- Sets how far a thumb's seat reaches inward on a hand therapy station; the therapist shifts it by hand over 25 mm.
- It lies flat on an arm. Two screws stand up from the arm in line, 38 mm apart: a clamping screw M4 and a guide screw with a 4 mm shoulder, 6.15 mm high.
- At the innermost setting the clamping screw is 82 mm from the seat's fork.
- The fork straddles the inner end. Its slot is 2 mm wide and its M3 cross screw runs level, 3 mm above the arm's face. The fork is 10 mm wide.
- The thumb pushes and pulls along the bar with 60 N, 16 mm above the cross screw.
- Patients touch it, and it is wiped with disinfectant.
- Yearly need: 160.

The guide screw's shoulder sets the thickness: 6 mm leaves it 0.15 mm of play, so the bar slides but doesn't rattle. One slot, 4.3 mm wide, runs over both screws. Its end centres are 62.7 mm apart; less the 38 mm between the screws, and with the play at the ends, that gives the 25 mm of travel. The bar is 12 mm wide, which leaves 3.85 mm beside the slot.

At the inner end it narrows to a tang for the fork, 1.95 to 1.98 mm thick over its anodic layer. This is the weak place. At its thinnest it has 1.93 mm of metal under the layer. The 60 N × 16 mm = 0.96 N m then acts on 9.98 mm³ beside the 3.1 mm hole, so 96 MPa, which 7075-T6 carries with ample reserve.

It is milled from flat bar in two set-ups, then tumbled and polished, since hands meet its edges. Polished only, it would miss one need: bare 7075-T6 pits under disinfectant, above all under one with chlorine. So a clear, sealed anodic layer of 10 µm follows the polishing. Half of it grows outward, so a tang milled to the full 2 mm of the fork's slot would come out at 2.01 mm and not go in. It is therefore drawn at 1.965 mm, the middle of its tolerance. All sizes hold over the layer.

The part in CadQuery (millimetres):

```python
"""Thumb bar. It ends in a tang, which the seat's fork straddles.
The arm's face is at z = 0 and x runs outward; at the innermost setting the clamping screw stands at x = 27."""

import cadquery as cq

BLADE_T = 2
TANG_PLAY = 0.035  # the tang's play in the fork's slot, 0.02 to 0.05 over the anodic layer
FORK_EYE = 3.1
TANG = 6
BAR_W = 12
BAR_T = TANG
BAR_GUIDE = 65
BAR_KNOB = 27
BAR_TRAVEL = 25
BAR_PIN = -55

u, half, blade = BAR_PIN, BAR_W / 2, (BLADE_T - TANG_PLAY) / 2
near = [(u - 6, -blade), (u + 9, -blade), (u + 17, -half), (BAR_GUIDE + 7, -half)]
far = [(x, -y) for x, y in reversed(near)]

bar = (
    cq.Workplane("XY")
    .polyline(near + far)
    .close()
    .extrude(BAR_T)
    .edges("|Z")
    .edges(cq.selectors.BoxSelector((u + 8, -BAR_W, -1), (u + 18, BAR_W, BAR_T + 1)))
    .fillet(5)
    .edges("|Z and >X")
    .fillet(3)
)

start, end = BAR_KNOB - BAR_TRAVEL + 0.15, BAR_GUIDE - 0.15
slot = (
    cq.Workplane("XY")
    .center((start + end) / 2, 0)
    .slot2D(end - start + 4.3, 4.3)
    .extrude(BAR_T)
)
eye = (
    cq.Workplane("XZ", origin=(u, 0, BAR_T / 2))
    .circle(FORK_EYE / 2)
    .extrude(BLADE_T, both=True)
)

result = bar.cut(slot).cut(eye)
```
